Datum: robot's centre line on the ground; x forward, y left, z up; mm.

- Job: closes the left side of a robot's hull above the lower tub and carries half of a payload frame.
- Tub: its outer face is at y 263, and its top edge at z 470, but at z 448 ahead of x 657.
- End walls: rear one at x −596; front one at x 675 at z 450, leaning 4.6° forward.
- Payload frame: two feet, 32 wide in x, reach out to y 249. One M6 screw from above holds each, at y 239: x −370, z 641 and x 279, z 627. Up to 1,500 N on one foot.
- A separate prop, 80 deep, stands under each foot.
- Outer shell: inner face at y 267.6, held by three M6 screws from outside at (x, z) −170, 493; 40, 488; 250, 482. Their blind nuts need 9 mm holes.
- Fender brackets join the outside at x 395 and −320.
- Outdoors, rain. 100 a year.

The wall has to close a side and offer two seats on a line that falls 1.2° to the front. One laser-cut sheet of 3 mm S235 does both: the upright is the wall, and its top edge folds inward as a ledge 40 mm wide, reaching y 226, under the whole bearing length of each foot. The fold follows the slope, so the feet sit flat without packing.

The lower edge stops at z 450 and laps the tub by 20 mm, which gives a fillet weld instead of a butt joint between long thin edges. Only the front 18 mm, ahead of x 657, have no lap: there the weld has to fill a 2 mm gap above the tub's edge, or rain gets in. The front end is cut to the 4.6° lean.

As the frame bends, a foot's 1,500 N can press on the ledge's inner edge, 37 mm inside the wall, or 56 N m. The props take that, so the bend does not have to. Two 8.7 mm holes in the ledge take clinch nuts from below, because a 3 mm sheet is too thin for an M6 thread. Three 9 mm holes take the shell's blind nuts.

The model, in CadQuery:

```python
"""Upper wall left."""

import math
import cadquery as cq

SKIN = 1.52
SHEET = 1.9
HULL = 3.04
HULL_R = 3.2
CLINCH = {3: (4.2, 6.3, 1.5), 4: (5.4, 7.9, 2), 5: (6.4, 8.7, 2), 6: (8.7, 11, 4)}  # self-clinching nuts: shank, body, height
HALF = 260
RIM = 448
REAR = -599  # outer face of the rear end wall
WALL_Y = HALF + 2 * HULL  # outside of the upper walls
LEDGE_Y, DECK_BOLT_Y = 226, 239
FRONT_X, FRONT_LEAN = 677, 4.6  # front end wall: its front face at z 452, and its lean in degrees
DECK = 31.75
BEAM_X = (-369, 280)
ROOF_Z = 673.5
CROWN_X = -525
ROOF_R = 22500
SHELL_BOTTOM = 452
SHELL_GAP = 1.5
SHELL_Y = WALL_Y + SHELL_GAP  # inside of the shell
SHELL_SCREW_X = (-170, 40, 250)
SHELL_SCREW_DROP = 7
RIVET_NUT = (9, 13, 16)  # M6, closed: body, head, length once set; the head fills the gap
FENDER_Z = 496
FENDER_RISE = 1.5
FENDER_FALL = 9
FENDER_ROOT = SHELL_Y + SKIN + 1
X, Y, Z = cq.Vector(1, 0, 0), cq.Vector(0, 1, 0), cq.Vector(0, 0, 1)


def tan(degrees):
    return math.tan(math.radians(degrees))


def roof_z(x):
    """Height of the roof's inside."""
    return ROOF_Z - ROOF_R + math.sqrt(ROOF_R**2 - (x - CROWN_X) ** 2)


def onto(plane, point, way):
    """Where the line through point along way meets the plane."""
    point = cq.Vector(point)
    return point + way * ((plane.origin - point).dot(plane.zDir) / way.dot(plane.zDir))


def offset(plane, distance):
    """The plane moved along its normal."""
    return cq.Workplane(plane).workplane(offset=distance).plane


BULKHEAD = cq.Plane((FRONT_X, 0, SHELL_BOTTOM), Y, (1, 0, -tan(FRONT_LEAN)))  # its front face
DECK_SLOPE = (roof_z(BEAM_X[1]) - roof_z(BEAM_X[0])) / (BEAM_X[1] - BEAM_X[0])
DECK_PLANE = offset(cq.Plane((BEAM_X[0], 0, roof_z(BEAM_X[0])), (1, 0, DECK_SLOPE), (-DECK_SLOPE, 0, 1)), -DECK - 0.2)  # top of the walls' ledges
DECK_SPAN = math.hypot(1, DECK_SLOPE) * (BEAM_X[1] - BEAM_X[0])


def fender_z(x, y):
    """Height of a fender's underside."""
    return FENDER_Z - x * tan(FENDER_RISE) - (y - FENDER_ROOT) * tan(FENDER_FALL)


def shell_screws():
    """x and z of the screws that hold the shell's sides."""
    return [(x, fender_z(x, FENDER_ROOT) - SHELL_SCREW_DROP) for x in SHELL_SCREW_X]


def make_upper_wall_left():
    behind = offset(BULKHEAD, -SHEET)
    bend_r = HULL_R + HULL  # outside of the bend

    def wall_ends(plane):
        """Rear and front end of the wall's outside at the height of the plane."""
        rear = onto(plane, (REAR + HULL, WALL_Y, 0), Z)
        return rear, onto(behind, rear, plane.xDir)

    rear, front = wall_ends(DECK_PLANE)
    side_rear, side_front = wall_ends(offset(DECK_PLANE, -bend_r))
    foot = onto(behind, (0, WALL_Y, RIM + 2), X)

    side = (
        cq.Workplane("XZ", origin=(0, WALL_Y, 0))
        .polyline([(rear.x, RIM + 2), (foot.x, RIM + 2), (side_front.x, side_front.z), (side_rear.x, side_rear.z)])
        .close()
        .pushPoints(shell_screws())
        .circle(RIVET_NUT[0] / 2)
        .extrude(HULL)
    )

    # its ledge carries the deck frame
    x0, x1, side_x0, side_x1 = [DECK_PLANE.toLocalCoords(p).x for p in (rear, front, side_rear, side_front)]
    bend_y = WALL_Y - bend_r
    ledge = (
        cq.Workplane(DECK_PLANE)
        .moveTo(x0, LEDGE_Y)
        .rect(x1 - x0, bend_y - LEDGE_Y, centered=False)
        .pushPoints([(0, DECK_BOLT_Y), (DECK_SPAN, DECK_BOLT_Y)])
        .circle(CLINCH[6][0] / 2)
        .extrude(-HULL)
    )

    # the bend's ends run askew
    sections = []
    for i in range(5):
        s = i / 4
        angle = math.radians(90 * s)
        a, b = side_x0 + (x0 - side_x0) * s, side_x1 + (x1 - side_x1) * s
        r0, r1 = HULL_R / 2, HULL_R + 2 * HULL
        corners = [
            DECK_PLANE.toWorldCoords((u, bend_y + v * math.cos(angle), -bend_r + v * math.sin(angle)))
            for u, v in ((a, r0), (b, r0), (b, r1), (a, r1))
        ]
        sections.append(cq.Wire.makePolygon(corners, close=True))
    bend = (
        cq.Workplane(cq.Plane(DECK_PLANE.toWorldCoords((x0 - 1, bend_y, -bend_r)), Y * -1, DECK_PLANE.xDir))
        .circle(bend_r)
        .circle(HULL_R)
        .extrude(x1 - x0 + 2)
        .intersect(cq.Workplane(obj=cq.Solid.makeLoft(sections)))
    )
    return side.union(bend).union(ledge)


result = make_upper_wall_left()
```
